The fixed frame of an air-driven swing unit: two pistons in it turn a central pinion. Datum: base z = 0, swing axis, air side +x.

- Pistons 43.6 long, sealing in 19 mm bores along x at y ±11.1, z 12.7; centres travel ±10.45; fitted from +x.
- Port plugs at +x: inner face x 32.55, O-ring seat 19.6 across at x 32.4 to 35.85, 2.5 mm upright retaining pins at x 37.9. From x 36.4 outward a flat on each plug, 8.85 from its axis, clears the base's screw between them.
- Each port also feeds the other bore's far end.
- Pinion 14 across from z 7; bush 7 × 5 below, top z 6.4.
- Bearing 34.924 × 4.762, underside z 24.15, held by an M38 × 0.5 ring nut; 27.2 mm hub turns beneath, down to z 23.35.
- Stop dowel 5 × 16, radius 34.3 at +y, top z 30.6; 1 kN blow.
- M5 sensor ports at −x, y ±8.
- Base: four M4 on 76.2, on the axes; two 3 mm dowels 63.5 apart along y.
- Flange turns above z 25.7; a recess in it, 40.2 across up to z 30.05, clears the collar and ring nut, and an arc groove the stop dowel. Diameter up to 95.
- 8 bar; 300 a year.

Pistons slide and seal in this part, so it needs a hard surface and little mass: 6061 with a 25 micrometre hard coat. At 300 a year it is turned from a slice of bar, with both bearing seats in one chucking so that they line up.

The body is 85.73 mm across and 25.4 high, which leaves 3.2 mm of wall below and between the bores. Between the plugs' mouths, 20.4 mm wide, only 1.8 mm is left, and the base's M4 thread at +x breaks through it above z 8.1. That is outside the plugs' seals, and leaves two diameters of full thread. The pinion's chamber breaks into both bores. There each bore widens to 19.6 mm with 20 degree ramps, so that the seals touch no edge as the pistons are pushed in.

The bush sits in a blind seat 7 mm wide, which just clears the bores. The bearing's pocket stands in a threaded collar. An undercut at the foot of its thread lets the ring nut run on until it clamps the bearing.

Three drillings on each side, a link, a long and a cross gallery, carry air from one port to the other bore's far end. The two outer mouths take pressed balls.

CAD program (CadQuery, mm):

```python
"""Body."""

from math import cos, radians, sin, tan
import cadquery as cq

PITCH = {3: 0.5, 4: 0.7, 5: 0.8}  # metric coarse threads
POINT, JIG_POINT = 140, 118  # drill points
LEAD = 0.3  # lead-in and edge chamfer
SPOT_FACE = 7  # a hole that enters the rim at a slant starts with a short, wider drill, from this far out
DOWEL_D, PRESS, SLIP = 3, 0.025, 0.02  # reamed under size for a pressed dowel, over size for a loose one
DOWEL_LOOSE = DOWEL_D + SLIP
SEAL_LEAD = 30  # slope that leads a seal into its bore
SEAL_RAMP, RAMP_BLEND = 20, 1  # the rack seals' lead-ins, and the radius that blends each into the bore (ISO 3601-2)
BODY_D = 85.73
BODY_H = 25.4
BODY_R = BODY_D / 2
BORE_D, BORE_Y, BORE_Z = 19, 11.1, 12.7
BORE_END = 32.55  # floor of each bore at -x, and face of its plug at +x: a rack that touches either is 8 degrees past the swing
CHAMBER_D, CHAMBER_FLOOR = 14.4, 6.4
PASS_D, PASS_X = 19.6, 7.1  # each bore is this wide along the pinion's window and at its plug, so that the rack seals (19.4 free) touch no edge
MAIN_Z, MAIN_SEAT, MAIN_RELIEF_D, MAIN_RELIEF_Z = 24.15, 34.935, 32.2, 23.1  # both rings slip into place and are clamped by their faces
COLLAR_D = 38
COLLAR_TOP = 28.7
COLLAR_RELIEF_D, COLLAR_RELIEF_W = 37.3, 1.25  # thread undercut DIN 76-B: the ring nut runs on until it clamps the narrowest bearing
BUSH_OD = 7
BUSH_L = 5
BASE_CIRCLE, BASE_THREAD = 76.2, 10  # four M4 mounting threads
BASE_DOWELS, BASE_DOWEL_DEPTH = 63.5, 6
PLUG_MOUTH_D, PLUG_SEAT_X, PLUG_SEAT_END = 20.4, 32.4, 35.85  # the plug's seal seats between these places, short of the base's thread
PLUG_PIN_D = 2.5
PLUG_PIN_X = 37.9
PLUG_PIN_Z = 1
PLUG_PIN_PLAY = 0.05
SENSOR_Y, SENSOR_RECESS_D, SENSOR_FLOOR = 8, 12.5, 39.4  # M5 sensor ports in the bores' far ends
GALLERY_RISE, CROSS_X = 8.6, -34.4  # height over or under the bores' axes
GALLERY_Y, GALLERY_SKEW = 19.3, 5  # the long gallery meets the cross gallery at this y
CROSS_PLUG_Y, LONG_PLUG_RUN = 22.7, 67.2  # floors of their mouths
BALL_PRESS = 0.06  # a steel ball, wetted with anaerobic sealant, shuts each gallery's mouth
CROSS_GALLERY = dict(spot=4.1, ball=2.5, seat=2, pilot_d=1.8, pilot=21, d=1.5, length=CROSS_PLUG_Y + BORE_Y - 1)
LONG_GALLERY = dict(spot=4.6, ball=4, seat=2.6, pilot_d=3.3, pilot=42, d=2.2, length=LONG_PLUG_RUN - 0.2)
LINK_D, LINK_X, LINK_RUN = 1.2, 33.1, 62.4
INLET_D, INLET_RISE, INLET_DEPTH = 6, 6.2, 2.2  # recess in the bore's floor that opens the cross gallery
STOP_R = 34.3
STOP_DOWEL_D = 5
STOP_DOWEL_Z = 14.6
SIDES = (-1, 1)


def point_length(d):
    return d / 2 / tan(radians(POINT / 2))


def entry(at, along):
    """The place where a hole starts, and the way it goes."""
    return cq.Location(cq.Plane(origin=at, normal=cq.Vector(along) * -1))


def turned(*corners):
    """The solid of revolution about z, from (diameter, z) corners."""
    return (
        cq.Workplane("XZ")
        .polyline([(d / 2, z) for d, z in corners])
        .close()
        .revolve(360, (0, 0, 0), (0, 1, 0))
    )


def machined(part, place, *tools):
    """The part after each tool has cut it at the place."""
    for tool in tools:
        part = part.cut(tool.val().moved(place))
    return part


def bored(d, depth):
    return cq.Workplane("XY").circle(d / 2).extrude(-depth)


def drilled(d, depth):
    return turned((0, 0), (d, 0), (d, -depth), (0, -depth - point_length(d)))


def spotted(d):
    return turned((0, SPOT_FACE), (d, SPOT_FACE), (d, 0), (0, -ramp(0, d, JIG_POINT / 2)))


def tap_drill_depth(size, depth):
    return round(depth + 1.5 * PITCH[size] + 0.1, 2)


def tapped(size, depth):
    drill, end = size - PITCH[size], tap_drill_depth(size, depth)
    return turned((0, 0), (size, 0), (size, -depth), (drill, -depth), (drill, -end), (0, -end - point_length(drill)))


def reamer_drill(d):
    return round(d - 0.2, 1)


def reamed(d, depth):
    drill, end = reamer_drill(d), depth + 0.6
    return turned((0, 0), (d + 2 * LEAD, 0), (d, -LEAD), (d, -depth), (drill, -depth), (drill, -end), (0, -end - point_length(drill)))


def ramp(small, large, angle):
    """The length of a cone between two diameters."""
    return (large - small) / 2 / tan(radians(angle))


def polar(r, angle):
    return r * cos(radians(angle)), r * sin(radians(angle))


def gallery_point(side, run):
    """A point of the long gallery, run from where it meets the cross gallery."""
    skew = radians(GALLERY_SKEW)
    return cq.Vector(CROSS_X + run * cos(skew), side * (GALLERY_Y + run * sin(skew)), BORE_Z - side * GALLERY_RISE)


def gallery_way(side):
    return gallery_point(side, 0) - gallery_point(side, 1)


def galleries(side):
    """Mouth, way and sizes of the cross gallery, which passes behind the floor of its own side's bore, and of the long gallery."""
    return [(cq.Vector(CROSS_X, side * CROSS_PLUG_Y, BORE_Z - side * GALLERY_RISE), cq.Vector(0, -side, 0), CROSS_GALLERY),
            (gallery_point(side, LONG_PLUG_RUN), gallery_way(side), LONG_GALLERY)]


def link_ends(side):
    """The link is drilled through the bore's open mouth, from the plug's seat to the long gallery."""
    end, axis = gallery_point(side, LINK_RUN), cq.Vector(LINK_X, side * BORE_Y, BORE_Z)
    return axis + cq.Vector(0, end.y - axis.y, end.z - axis.z).normalized() * (PASS_D / 2), end


PASS_RAMP, MOUTH_RAMP = ramp(BORE_D, PASS_D, SEAL_RAMP), ramp(PASS_D, PLUG_MOUTH_D, SEAL_LEAD)
BASE_THREADS = [polar(BASE_CIRCLE / 2, 90 * k) for k in range(4)]
MAIN_POCKET = [(MAIN_SEAT + 2 * LEAD, COLLAR_TOP), (MAIN_SEAT, COLLAR_TOP - LEAD), (MAIN_SEAT, MAIN_Z), (MAIN_RELIEF_D, MAIN_Z), (MAIN_RELIEF_D, MAIN_RELIEF_Z),
               (CHAMBER_D, MAIN_RELIEF_Z), (CHAMBER_D, CHAMBER_FLOOR)]
COLLAR_RELIEF = [(COLLAR_RELIEF_D, BODY_H), (COLLAR_RELIEF_D, BODY_H + COLLAR_RELIEF_W - ramp(COLLAR_RELIEF_D, COLLAR_D, 45)), (COLLAR_D, BODY_H + COLLAR_RELIEF_W)]
BODY_SECTION = [(0, 0), (BODY_D - 2 * LEAD, 0), (BODY_D, LEAD), (BODY_D, BODY_H - 0.1), (BODY_D - 0.2, BODY_H), *COLLAR_RELIEF,
                (COLLAR_D, COLLAR_TOP - LEAD), (COLLAR_D - 2 * LEAD, COLLAR_TOP), *MAIN_POCKET, (0, CHAMBER_FLOOR)]
BORE_SECTION = [(0, -BORE_END), (BORE_D, -BORE_END), (BORE_D, -PASS_X - PASS_RAMP), (PASS_D, -PASS_X), (PASS_D, PASS_X), (BORE_D, PASS_X + PASS_RAMP),
                (BORE_D, PLUG_SEAT_X - PASS_RAMP), (PASS_D, PLUG_SEAT_X), (PASS_D, PLUG_SEAT_END), (PLUG_MOUTH_D, PLUG_SEAT_END + MOUTH_RAMP), (PLUG_MOUTH_D, BODY_R), (0, BODY_R)]

bore = (
    turned(*BORE_SECTION)
    .edges("%CIRCLE")
    .filter(lambda edge: abs(edge.radius() - BORE_D / 2) < 0.01 and edge.Center().z > 1 - BORE_END)
    .fillet(RAMP_BLEND)
)
bush_seat = turned((0, 0), (BUSH_OD + 2 * LEAD, 0), (BUSH_OD, -LEAD), (BUSH_OD, -BUSH_L), (reamer_drill(BUSH_OD), -BUSH_L),
                   (reamer_drill(BUSH_OD), -BUSH_L - 0.6), (0, -BUSH_L - 0.6))
pin_d = PLUG_PIN_D + PLUG_PIN_PLAY
pin_hole = turned((0, 0), (pin_d + 2 * LEAD, 0), (pin_d, -LEAD), (pin_d, PLUG_PIN_Z - BODY_H), (0, PLUG_PIN_Z - BODY_H))

body = turned(*BODY_SECTION)
body = machined(body, entry((0, 0, CHAMBER_FLOOR), (0, 0, -1)), bush_seat)  # seat of the bush
for side in SIDES:
    # cylinder bore with its reliefs and its plug seat
    body = machined(body, entry((0, side * BORE_Y, BORE_Z), (-1, 0, 0)), bore)
    body = machined(body, entry((PLUG_PIN_X, side * BORE_Y, BODY_H), (0, 0, -1)), pin_hole)
    # sensor port
    body = machined(body, entry((-BODY_R, side * SENSOR_Y, BORE_Z), (1, 0, 0)),
                    bored(SENSOR_RECESS_D, BODY_R - SENSOR_FLOOR), bored(5, BODY_R - BORE_END))
    for mouth, way, size in galleries(side):
        # mouth, ball seat, pilot and gallery
        body = machined(body, entry(mouth, way),
                        spotted(size["spot"]),
                        drilled(size["ball"] - BALL_PRESS, size["seat"]),
                        drilled(size["pilot_d"], size["pilot"]),
                        drilled(size["d"], size["length"]))
    start, end = link_ends(side)
    way = (end - start).normalized()
    body = machined(body, entry(start - way, way), drilled(LINK_D, (end - start).Length + 1))  # link
    # inlet
    body = machined(body, entry((-BORE_END, -side * BORE_Y, BORE_Z - side * INLET_RISE), (-1, 0, 0)), bored(INLET_D, INLET_DEPTH))
    body = machined(body, entry((0, side * BASE_DOWELS / 2, 0), (0, 0, 1)), reamed(DOWEL_LOOSE, BASE_DOWEL_DEPTH))
for x, y in BASE_THREADS:
    body = machined(body, entry((x, y, 0), (0, 0, 1)), tapped(4, BASE_THREAD))
body = machined(body, entry((0, STOP_R, BODY_H), (0, 0, -1)), reamed(STOP_DOWEL_D - PRESS, BODY_H - STOP_DOWEL_Z))

result = body
```
